Design the visible top of a palm-sized toy quadcopter's body, 200,000 a year, which should be glossy and light and must take a 30 N thumb at its centre. Heights are from the floor, positions from the craft's centre: the lower shell's rim is at 11 and a 0.8 mm X-shaped board lies on it; 6 mm motors at x, y ±18 end at 14.6 and push up with 0.08 N, and over each a propeller's 2.7 mm stem turns from 16.2 up, with blades sweeping a 17 mm radius no lower than 18.7. Outside each motor a spring loop of the lower shell, 4.7 from the axis, has a window 3.1 wide that ends at 13.0; 1.2 mm screws come up through the board 16.5 out on the diagonals, their tips at 14.5, and on the -y side a switch knob 1.5 wide, at 11.9 to 13.2, slides 0.75 either way from x 0. Each motor's two 0.5 mm leads come up through the board 3.35 from its axis, on the side toward the centre, and arch inward over the board, no higher than 13.6.

A glossy skin on a thin, stiff wall suits ABS, moulded in a two-plate mould whose polished cavity forms the outside and whose core forms the inside.

Walls are 0.9 mm; the low skirt over the board's edge is thinner, down to 0.4 mm round the motors. The thumb lands on a raised badge whose rim, 7.6 mm in radius at 18.3, stays clear of the blades' sweep, which comes no nearer the centre than 8.5 mm. As a flat plate of 6.9 mm radius under a spread load, the badge sees about 15 MPa.

Each motor enters a 6.2 mm bore where three ribs on a 5.92 mm circle crush lightly and steady it. A roof at 14.8 takes the thrust, and a 4.6 mm hole in it lets the propeller's stem down. Catches reach 0.3 mm past the loops' inner faces, topping out at 12.8. The screws cut 2.7 mm of thread in 2.6 mm bosses, tied to the flanks by ribs. The knob's slot is 3.6 mm wide, 0.3 mm clear at each end of travel, under a wall thickened to 1.25 mm.

The part in CadQuery (millimetres):

```python
"""Upper shell."""

import math
import cadquery as cq

PITCH = 36
ARM = PITCH / math.sqrt(2)
ARM_ANGLES = (45, 135, 225, 315)
WALL = 0.9  # the general wall; the skirt, the ribs and the bosses' walls are thinner
DRAFT = 1
SEAM = 11
WAIST = 11.9
FLANK_R = 21.2
FLANK_AT = WAIST + FLANK_R
POD_R = 4.4
CROWN, CROWN_R = 17.6, 90
SHOULDER_Z, SHOULDER_R, FLANK_LEAN = 11.9, 5.9, 3
RIDGE_BLEND, BADGE_BLEND, ARM_BLEND = 1.2, 0.8, 0.4
BADGE_R, BADGE_FOOT, RIM_R, RIM_W, RIM_TOP, RIM_DEEP = 8.3, 15.8, 7.6, 0.5, 18.3, 0.3
POD_TOP, POD_TOP_R = 15.5, 4.2
CAP_R, CAP_TOP, CAP_HOLE_R = 3.5, 17.4, 2.3
EDGE = 0.2
SEAT_D, SEAT_TOP = 6.2, 14.8  # the motor's room, 0.2 wider and higher than the can
GRIP_D, GRIP_RIB_R, GRIP_RIBS, GRIP_Z = 5.92, 0.3, 3, 12.8  # light crush ribs that steady the can; the lower shell guides it, and ledges there and the roof here trap it
LEAD_IN = 0.3
LEAD_SLOT_W, LEAD_SLOT_TOP = 1.8, 13.9  # the motor leads leave the seat here
CATCH_W, CATCH, CATCH_LAND, CATCH_SLOPE = 2.7, 0.3, 0.2, 15  # its top slopes too little to let the loop slip off
CATCH_TOP = 12.8
KNOB_SLOT_W, KNOB_SLOT_TOP = 3.6, 13.45  # 0.3 clear at each end of the knob's travel
LINTEL_W, LINTEL_T = 7, 1.25  # the wall is thicker over the slot
PRONG_DRAFT = 0.6
LEDGE_R = 2.3
LOOP_IN = 4.65
LOOP_OUT = 5.65
LOOP_TOP = 14
LOOP_ROOT = 8.7
RELIEF_SPAN = 84
CATCH_NOSE = CATCH_TOP - CATCH * math.tan(math.radians(CATCH_SLOPE))
SCREW_AT = 16.5
PILOT_D, PILOT_TOP, BOSS_D, RIB = 0.95, 15, 2.6, 0.6
BOARD_T, BOARD_PLAY, BOARD_INSET, BOARD_CORNER = 0.8, 0.15, 0.95, 0.6
BOARD_TOP = SEAM + BOARD_T
RING_D, RING_WEB, TAB_W = 6.2, 0.75, 2.5
BOARD_FRONT = -11.05  # a straight edge that carries the socket's solder tabs
HUB_TOP = 22


def polar(radius, angles):
    """Places on a circle about z; +x of each points outward."""
    return [cq.Location((0, 0, 0), (0, 0, 1), angle) * cq.Location((radius, 0, 0)) for angle in angles]


PODS = polar(ARM, ARM_ANGLES)
SCREWS = polar(SCREW_AT, ARM_ANGLES)


def at(places, body):
    """A copy of the body at each place."""
    return cq.Workplane().newObject([body.val().moved(place) for place in places])


def from_pod(point):
    """The distance in plan from a point to the nearest pod's axis."""
    centres = [pod.toTuple()[0] for pod in PODS]
    return min(math.hypot(point.x - c[0], point.y - c[1]) for c in centres)


def lean(height, angle=DRAFT):
    return height * math.tan(math.radians(angle))


def turned(points):
    """A body of revolution about z through (r, z) corners."""
    return cq.Workplane("XZ").polyline(points).close().revolve(360, (0, 0, 0), (0, 1, 0))


def tongue(rows, x0, x1, corner=0):
    """A prism along x, symmetric about y = 0, through (z, width) rows; corner rounds the last row's corners."""
    points = [(w / 2, z) for z, w in rows] + [(-w / 2, z) for z, w in rows[::-1]]
    body = cq.Workplane("YZ", origin=(x0, 0, 0)).polyline(points).close().extrude(x1 - x0)
    if corner:
        body = body.edges("|X and >Z").fillet(corner)
    return body


def board_outline(play=0):
    """The X of the board with its four rings and light tabs, grown by play."""
    ring_r = RING_D / 2 + RING_WEB + play
    front = play - BOARD_FRONT
    tab = POD_R + 2 * play
    return (
        cq.Sketch()
        .circle(ARM)
        .push(polar(FLANK_AT, (0, 90, 180, 270)))
        .circle(FLANK_R + BOARD_INSET - play, mode="s")
        .reset()
        .push([(0, -front / 2)])
        .rect(WAIST, front)
        .reset()
        .push(PODS)
        .circle(ring_r)
        .reset()
        .push([pod * cq.Location((tab / 2, 0, 0)) for pod in PODS])
        .rect(tab, TAB_W + 2 * play)
        .reset()
        .clean()
        .vertices()
        .filter(lambda v: from_pod(v.Center()) < ring_r + 0.01)
        .fillet(BOARD_CORNER - play)
        .reset()
    )


def between_flanks(blank, flank):
    return blank.cut(at(polar(FLANK_AT, (0, 90, 180, 270)), flank))


def canopy(inset=0):
    """The upper shell's body, or with an inset the room in it: a shallow dome with four rounded flanks."""
    tilt = math.radians(FLANK_LEAN)
    shoulder_r = SHOULDER_R - inset
    r = FLANK_R + lean(SHOULDER_Z - SEAM, FLANK_LEAN) + inset * math.cos(tilt)
    z = SHOULDER_Z - inset * math.sin(tilt)
    foot = (r - 2 * math.sin(tilt), z - 2 * math.cos(tilt))
    crest = (r + shoulder_r * math.cos(tilt), z + shoulder_r * (1 - math.sin(tilt)))
    flank = (
        cq.Workplane("XZ")
        .moveTo(*foot)
        .lineTo(r, z)
        .tangentArcPoint(crest, relative=False)
        .lineTo(crest[0], HUB_TOP)
        .lineTo(0, HUB_TOP)
        .lineTo(0, foot[1])
        .close()
        .revolve(360, (0, 0, 0), (0, 1, 0))
    )
    dome = (
        cq.Workplane("XY", origin=(0, 0, SEAM))
        .circle(ARM - 1)
        .extrude(CROWN)
        .intersect(cq.Workplane("XY").sphere(CROWN_R - inset).translate((0, 0, CROWN - CROWN_R)))
    )
    body = between_flanks(dome, flank)
    if not inset:
        body = body.faces("%SPHERE").edges("not %CIRCLE").fillet(RIDGE_BLEND)
    return body


def arm_roots(body, at_height):
    """The edges along which the arms meet the pods."""
    def on_pod(point):
        return from_pod(point) < POD_R + 0.01

    return body.edges("%BSPLINE").filter(lambda e: on_pod(e.positionAt(0.5)) and at_height(e.positionAt(0.5).z))


def upper_skin():
    """Canopy, badge, and four pods with their caps and catches, as one solid."""
    pod = (
        turned([(0, SEAM), (POD_R, SEAM), (POD_TOP_R, POD_TOP), (CAP_R + lean(CAP_TOP - POD_TOP), POD_TOP), (CAP_R, CAP_TOP), (0, CAP_TOP)])
        .edges("%CIRCLE")
        .filter(lambda e: min(abs(e.radius() - r) for r in (POD_TOP_R, CAP_R)) < 1e-6)
        .fillet(EDGE)
    )
    bar_r = LOOP_IN + lean(CATCH_TOP - LOOP_ROOT, PRONG_DRAFT)
    catch = turned([(0, BOARD_TOP), (LOOP_IN, BOARD_TOP), (bar_r + CATCH, CATCH_NOSE - CATCH_LAND), (bar_r + CATCH, CATCH_NOSE), (0, CATCH_TOP + lean(bar_r, CATCH_SLOPE))])
    catch = catch.intersect(tongue([(SEAM, CATCH_W), (LOOP_TOP, CATCH_W)], CAP_R, LOOP_OUT))
    rim_in = RIM_R - RIM_W
    face_r = rim_in - EDGE
    face_curve = (face_r**2 + RIM_DEEP**2) / (2 * RIM_DEEP)  # the badge's face is slightly domed
    badge = (
        cq.Workplane("XZ")
        .moveTo(0, RIM_TOP)
        .lineTo(0, BADGE_FOOT)
        .lineTo(BADGE_R, BADGE_FOOT)
        .lineTo(RIM_R, RIM_TOP)
        .lineTo(rim_in, RIM_TOP)
        .lineTo(face_r, RIM_TOP - RIM_DEEP)
        .threePointArc((face_r / 2, RIM_TOP - face_curve + math.sqrt(face_curve**2 - (face_r / 2) ** 2)), (0, RIM_TOP))
        .close()
        .revolve(360, (0, 0, 0), (0, 1, 0))
    )
    badge_root = cq.selectors.BoxSelector((-BADGE_R, -BADGE_R, BADGE_FOOT), (BADGE_R, BADGE_R, CROWN), boundingbox=True)
    skin = canopy().union(badge).edges(badge_root).fillet(BADGE_BLEND)
    skin = skin.union(at(PODS, pod))
    skin = arm_roots(skin, lambda z: SEAM + EDGE < z < POD_TOP - EDGE / 2).fillet(ARM_BLEND)
    cap_hole = turned([(0, SEAT_TOP), (CAP_HOLE_R, SEAT_TOP), (CAP_HOLE_R + lean(CAP_TOP - SEAT_TOP), CAP_TOP), (0, CAP_TOP)])
    return skin.union(at(PODS, catch)).cut(at(PODS, cap_hole))


def motor_seat():
    """The room for a motor's upper end: a clear bore with crush ribs, each with a pointed lead-in, and a slot for the leads"""
    r = SEAT_D / 2
    mouth = r + lean(SEAT_TOP - BOARD_TOP)
    rib = turned([(0, GRIP_Z), (GRIP_RIB_R, GRIP_Z + 2 * GRIP_RIB_R), (GRIP_RIB_R, CAP_TOP), (0, CAP_TOP)])
    ribs = polar(GRIP_D / 2 + GRIP_RIB_R, [i * 360 / GRIP_RIBS for i in range(GRIP_RIBS)])
    return (
        turned([(0, BOARD_TOP), (mouth + LEAD_IN, BOARD_TOP), (mouth, BOARD_TOP + LEAD_IN), (r, SEAT_TOP - LEAD_IN), (r - LEAD_IN, SEAT_TOP), (0, SEAT_TOP)])
        .cut(at(ribs, rib))
        .union(tongue([(BOARD_TOP, LEAD_SLOT_W + 2 * lean(LEAD_SLOT_TOP - BOARD_TOP)), (LEAD_SLOT_TOP, LEAD_SLOT_W)], -POD_R, 0, WALL / 2))
    )


def upper_hollow():
    """All that is taken out of the upper shell from below"""
    seat_r, rim_in = SEAT_D / 2, RIM_R - RIM_W
    lintel = tongue([(BOARD_TOP + WALL, LINTEL_W), (CROWN, LINTEL_W + 2 * lean(CROWN - BOARD_TOP))], BADGE_R, WAIST).rotate((0, 0, 0), (0, 0, 1), -90)
    hollow = canopy(WALL).cut(lintel.cut(canopy(LINTEL_T)))
    hollow = hollow.union(turned([(0, SEAM), (rim_in + EDGE, SEAM), (rim_in - EDGE, RIM_TOP - RIM_DEEP - WALL), (0, RIM_TOP - WALL)]))

    # the motor seats' walls
    seat_wall = turned([(0, SEAM), (seat_r + WALL, SEAM), (seat_r + WALL + lean(CAP_TOP - SEAM), CAP_TOP), (0, CAP_TOP)])
    hollow = hollow.cut(at(PODS, seat_wall))

    # screw bosses, each tied to the flanks by a rib
    boss = turned([(0, BOARD_TOP), (BOSS_D / 2, BOARD_TOP), (BOSS_D / 2 + lean(CROWN - BOARD_TOP), CROWN), (0, CROWN)])
    rib = tongue([(BOARD_TOP, RIB), (CROWN, RIB + 2 * lean(CROWN - BOARD_TOP))], -POD_R, POD_R).rotate((0, 0, 0), (0, 0, 1), 90)
    hollow = hollow.cut(at(SCREWS, boss)).cut(at(SCREWS, rib))

    # rebate for the board
    hollow = hollow.union(cq.Workplane("XY", origin=(0, 0, SEAM)).placeSketch(board_outline(BOARD_PLAY)).extrude(BOARD_T))

    # the skirt is open behind each latch loop
    opening = loop_relief().intersect(tongue([(SEAM, 2 * LOOP_OUT), (BOARD_TOP, 2 * LOOP_OUT)], 0, LOOP_OUT))
    hollow = hollow.union(at(PODS, opening))

    hollow = hollow.union(at(PODS, motor_seat()))

    # pilot holes
    pilot = turned([(0, BOARD_TOP), (PILOT_D / 2 + EDGE, BOARD_TOP), (PILOT_D / 2, BOARD_TOP + EDGE), (PILOT_D / 2, PILOT_TOP), (0, PILOT_TOP)])
    return hollow.union(at(SCREWS, pilot)).union(knob_slot())


def knob_slot():
    return tongue([(SEAM, KNOB_SLOT_W + 2 * lean(KNOB_SLOT_TOP - SEAM, 3)), (KNOB_SLOT_TOP, KNOB_SLOT_W)], BADGE_R + WALL, WAIST + 1, WALL / 2).rotate((0, 0, 0), (0, 0, 1), -90)


def loop_relief():
    """The room inside a latch loop of the lower shell, out to the loop's inner face. Only its slice beside the board is used here, to open the skirt."""
    return (
        cq.Workplane("XZ")
        .polyline([(LEDGE_R, LOOP_ROOT), (LOOP_IN, LOOP_ROOT), (LOOP_IN + lean(LOOP_TOP - LOOP_ROOT, PRONG_DRAFT), LOOP_TOP), (LEDGE_R, LOOP_TOP)])
        .close()
        .revolve(RELIEF_SPAN, (0, 0, 0), (0, 1, 0))
        .rotate((0, 0, 0), (0, 0, 1), -RELIEF_SPAN / 2)
    )


result = upper_skin().cut(upper_hollow())
```
